- Removable front of a survey drone's pod. It carries the camera turret and keeps the battery in.
- Datum: seam plane, x forward; z up from the boom axes.
- Seam: section 184 wide, 137 high. It slides over a lip that reaches x 17, with four M3 inserts at x 10.
- Turret: axis at x 105. Four M3 rubber mounts on a 64 square end at z -17. Its 116 drum turns below z -52 and leaves through the belly.
- Turret load: 0.7 kg, about 60 N in a hard landing.
- Battery tray: its 24 wide tongue ends at x 40.7, z -88, and pushes forward with up to 80 N. The pack's face is at x 38, with a 4 thick foam pad.
- Satellite receiver, 38 across, on top at x 40. Antenna socket in the tip at x 240, z -36, with an 11 mm camera beside it.
- Connector at x 18.5, y -72, z -30.
- Compass, 18 square, on the centre line at x 196, its underside at z -56.
- Six fixing points for other cameras, closed by 2.2 tapping screws: two on top at x 130 and 175, and two in each flank at x 44.
- Dust and damp, 0 to 40 °C. 60 a year.

Nearly every neighbour wants its own seat inside a doubly curved shell, and only 60 are needed a year. Sintered PA12 gives shell and seats in one piece without a mould.

The wall is 1.5 mm. A 120 mm well surrounds the turret's drum with 2 mm to spare and stiffens the belly round the opening. Four 9 mm posts run up from the rubber mounts into the roof, so the turret's 60 N goes straight into the skin. Each has a 4 mm hole for a heat-set M3 insert.

The battery stop is a solid block, 32 mm wide, that starts at x 41 and leans on the wall of the well. It meets the tray's tongue and carries the foam pad that presses on the pack.

The tip is 4 mm solid, because the antenna's socket clamps there; its hole has a flat against turning. A web from the right side holds the connector. Six small bosses in the skin have pilot holes for screws.

The model, in CadQuery:

```python
"""Nose. Here x starts 40 behind the brief's datum, so the seam plane is at x 40; y and z are the same."""

import math
import cadquery as cq

PRINT_BOND = 0.15
SLACK = 0.6
INSERT_D, INSERT_BOSS, PILOT = 4, 9, 1.7  # M3 heat-set insert; pilot hole of a 2.2 tapping screw
POD_ROWS = [(-338, 101, -68, -9, 2.0, 1.4, -23), (-322, 103, -74, -5, 2.0, 1.55, -23), (-286, 95, -85, 5, 2.0, 2.0, -22), (-225, 94, -99, 22, 2.1, 2.8, -21),
            (-150, 96, -104, 35, 2.2, 3.3, -21), (-80, 96, -104, 40, 2.2, 3.3, -22), (-20, 95, -102, 40, 2.2, 3.2, -24),
            (40, 92, -99, 38, 2.3, 3.0, -27), (100, 86, -92, 32, 2.3, 2.7, -30), (150, 78, -85, 22, 2.3, 2.5, -32),
            (200, 64, -76, 9, 2.2, 2.3, -33), (240, 46, -66, -5, 2.1, 2.1, -35), (262, 31, -58, -15, 2.0, 2.0, -36),
            (274, 18, -50, -23, 2.0, 2.0, -36), (280, 8, -43, -29, 2.0, 2.0, -36)]
NOSE_SEAM = 40
NOSE_TIP = POD_ROWS[-1][0]
NOSE_Z = POD_ROWS[-1][6]
POD_WALL = 1.5
NOSE_SCREW_X = 50
NOSE_SCREW_ANGLES = (55, 125, 190, 350)
BLANKS = [(170, 90), (215, 90), (84, 10), (84, 22), (84, 158), (84, 170)]  # x and angle of the screws that close the fixing points for other cameras
NOSE_CAMERA_AT = (278, -15, NOSE_Z)
NOSE_CAMERA_D = 11
ANTENNA_HOLE = 6.5
ANTENNA_FLAT = 2.7
ANTENNA_WALL = 4
GNSS_X = 80
GNSS_D = 38
TRAY_Z = -88
BATTERY = (210, 90, 70)
BATTERY_X = -27
BATTERY_PAD = (20, 30, 4)
COMPASS, COMPASS_AT = (18, 18, 5), (236, 0, -56)  # 160 from the battery's leads
DSUB_AT, DSUB_FLANGE, DSUB_BODY, DSUB_SCREW, DSUB_GAP, BRACKET_T = (50, -72, -30), (53, 12.5, 1), (38, 10.5, 11), 23.5, 6.5, 6  # D-sub, shell size B
PLATE_T = 2
BALL_X = 145
BALL_Z = -119
YOKE_TOP = 67
WELL_R = 60
PAN_MOTOR = (46, 7, 11, 30, 24)  # d, stator, rotor, stator circle, rotor circle
DAMPER_SQUARE = 64
DAMPER_H = 15


def blend(rows, at):
    """The row at a value of the first column, on curves that pass through all rows and never overshoot them."""
    rates = [[(v - u) / (b[0] - a[0]) for u, v in zip(a, b)] for a, b in zip(rows, rows[1:])]
    slopes = [rates[0], *([2 * p * q / (p + q) if p * q > 0 else 0 for p, q in zip(a, b)] for a, b in zip(rates, rates[1:])), rates[-1]]
    k = min(max(sum(row[0] <= at for row in rows) - 1, 0), len(rows) - 2)
    step = rows[k + 1][0] - rows[k][0]
    t = (at - rows[k][0]) / step
    return [(1 + 2 * t) * (1 - t) ** 2 * a + t * (1 - t) ** 2 * step * p + t * t * (3 - 2 * t) * b + t * t * (t - 1) * step * q
            for a, b, p, q in zip(rows[k], rows[k + 1], slopes[k], slopes[k + 1])]


def stations(rows, start, end, count):
    """Places from start to end, at even steps along the outline that the first two columns give."""
    fine = [start + (end - start) * k / 400 for k in range(401)]
    outline = [blend(rows, at)[:2] for at in fine]
    run = [0]
    for a, b in zip(outline, outline[1:]):
        run.append(run[-1] + math.dist(a, b))
    return [blend(list(zip(run, fine)), run[-1] * k / (count - 1))[1] for k in range(count)]


def pod_point(x, angle, inset=0.0):
    """A point of the pod's skin, or inset inside it; angle runs from the left side over the top."""
    ahead, behind = blend(POD_ROWS, x + 0.5), blend(POD_ROWS, x - 0.5)
    _, half, bottom, top, above, below, mid = blend(POD_ROWS, x)
    c, s = math.cos(math.radians(angle)), math.sin(math.radians(angle))
    column, high, power = (3, top - mid, above) if s >= 0 else (2, mid - bottom, below)
    half -= inset * math.hypot(1, ahead[1] - behind[1]) * max(1, 2 / below) ** 3  # keeps the wall where the tail's flanks run to an edge
    high -= inset * math.hypot(1, ahead[column] - behind[column])
    reach = (abs(c) ** power + abs(s) ** power) ** (-1 / power)
    return cq.Vector(x, half * reach * c, mid + high * reach * s)


def pod_plane(x, angle):
    """The plane that touches the pod's skin there, with z outward."""
    along = pod_point(x + 1, angle) - pod_point(x - 1, angle)
    around = pod_point(x, angle + 1) - pod_point(x, angle - 1)
    return cq.Plane(pod_point(x, angle), xDir=along, normal=around.cross(along))


def pod_section(x, inset=0.0):
    points = [pod_point(x, 270 + 15 * k, inset) for k in range(24)]
    return cq.Wire.assembleEdges([cq.Edge.makeSpline(points, periodic=True, parameters=list(range(25)))])


def pod_form(start, end, inset=0.0):
    sections = [pod_section(x, inset) for x in stations(POD_ROWS, start, end, max(round((end - start) / 20), 3) + 3)]
    return cq.Workplane(obj=cq.Solid.makeLoft(sections))


def peg(place, d, z0, z1):
    """A cylinder along the z axis of a place."""
    return cq.Workplane(place).workplane(offset=z0).circle(d / 2).extrude(z1 - z0)


def corners(x, y):
    return [(i * x / 2, j * y / 2) for i in (1, -1) for j in (1, -1)]


TRAY_STOP = BATTERY_X + BATTERY[0] / 2 + BATTERY_PAD[2] - 1  # the nose shuts the tray in, and squeezes its pad against the battery
NOSE_SCREWS = [pod_plane(NOSE_SCREW_X, angle) for angle in NOSE_SCREW_ANGLES]
BLANK_SCREWS = [pod_plane(*at) for at in BLANKS]
SPOT = 0.15
NOSE_ANTENNA = cq.Plane((NOSE_TIP, 0, NOSE_Z), xDir=(0, 0, -1), normal=(1, 0, 0))
NOSE_CAMERA = cq.Plane(NOSE_CAMERA_AT, xDir=(0, 0, -1), normal=(1, 0, 0))
GNSS = pod_plane(GNSS_X, 90)
NOSE_PLUG = cq.Plane((DSUB_AT[0] + DSUB_GAP + 2 * DSUB_FLANGE[2], DSUB_AT[1], DSUB_AT[2]), xDir=(0, 0, 1), normal=(-1, 0, 0))
GIMBAL = cq.Plane((BALL_X, 0, BALL_Z))
GIMBAL_PLATE_Z = YOKE_TOP + PAN_MOTOR[2] + PAN_MOTOR[1]
DAMPER_TOP = GIMBAL_PLATE_Z + PLATE_T + DAMPER_H


def antenna_hole(at):
    flat = (
        cq.Workplane(at)
        .workplane(offset=-ANTENNA_WALL)
        .center(0, ANTENNA_FLAT)
        .box(10, 5 - ANTENNA_FLAT, ANTENNA_WALL + 2, centered=(True, False, False))
    )
    return peg(at, ANTENNA_HOLE, -9, 1).cut(flat)


def screw_seat(at):
    """Spot face and pilot hole of a tapping screw in a shell."""
    return peg(at, 4.8, -SPOT, 2).union(peg(at, PILOT, -8, 0))


def dsub_bracket(at):
    """A web from the pod's right side, with the window and pilot holes of one half of the nose's connector"""
    openings = (
        cq.Workplane(at)
        .rect(DSUB_BODY[0] + SLACK, DSUB_BODY[1] + SLACK)
        .pushPoints([(DSUB_SCREW, 0), (-DSUB_SCREW, 0)])
        .circle(PILOT / 2)
        .extrude(-BRACKET_T)
    )
    return (
        cq.Workplane(at)
        .moveTo(0, DSUB_FLANGE[1] / 2 + 1.5 - 40 / 2)
        .rect(DSUB_FLANGE[0] + 6, 40)
        .extrude(-BRACKET_T)
        .edges("|X")
        .fillet(3)
        .cut(openings)
    )


posts = [cq.Plane((BALL_X + x, y, BALL_Z + DAMPER_TOP)) for x, y in corners(DAMPER_SQUARE, DAMPER_SQUARE)]

room = pod_form(NOSE_SEAM - 1, NOSE_TIP - ANTENNA_WALL, POD_WALL)
room = room.cut(peg(GIMBAL, 2 * (WELL_R + POD_WALL), 0, YOKE_TOP - 6))
for at in posts:  # gimbal posts
    room = room.cut(peg(at, INSERT_BOSS, 0, 70))
room = room.cut(peg(GNSS, GNSS_D + 4, -6, 3))
room = room.cut(dsub_bracket(NOSE_PLUG)).cut(peg(cq.Plane(COMPASS_AT), COMPASS[0], -20, 0))  # connector's bracket and compass pad
room = room.cut(
    cq.Workplane("XY", origin=(TRAY_STOP, 0, -110))
    .box(BALL_X - WELL_R + 1 - TRAY_STOP, BATTERY_PAD[1] + 2, TRAY_Z + BATTERY_PAD[0] + 6 + 110, centered=(False, True, False))
)  # stop of tray and battery
for at in BLANK_SCREWS:
    room = room.cut(peg(at, 6, -7, 2))
room = room.cut(peg(NOSE_CAMERA, NOSE_CAMERA_D + 3, -14, 2))

nose = pod_form(NOSE_SEAM + 0.1, NOSE_TIP).cut(room)
nose = nose.cut(peg(GIMBAL, 2 * WELL_R, 0, YOKE_TOP))
for at in posts:
    nose = nose.cut(peg(at, INSERT_D, -1, 6))
nose = nose.cut(peg(GNSS, GNSS_D + 2 * PRINT_BOND, -3, 3)).cut(antenna_hole(NOSE_ANTENNA))
nose = nose.cut(peg(GNSS, GNSS_D - 6, -8, 0))
for at in BLANK_SCREWS:
    nose = nose.cut(screw_seat(at))
nose = nose.cut(peg(NOSE_CAMERA, NOSE_CAMERA_D + 2 * PRINT_BOND, -15, 3))
for at in NOSE_SCREWS:
    nose = nose.cut(peg(at, 2 * 3.2, -SPOT, 2 - SPOT)).cut(peg(at, 2 * 1.7, -3 - SPOT, 3 - SPOT))

result = nose
```
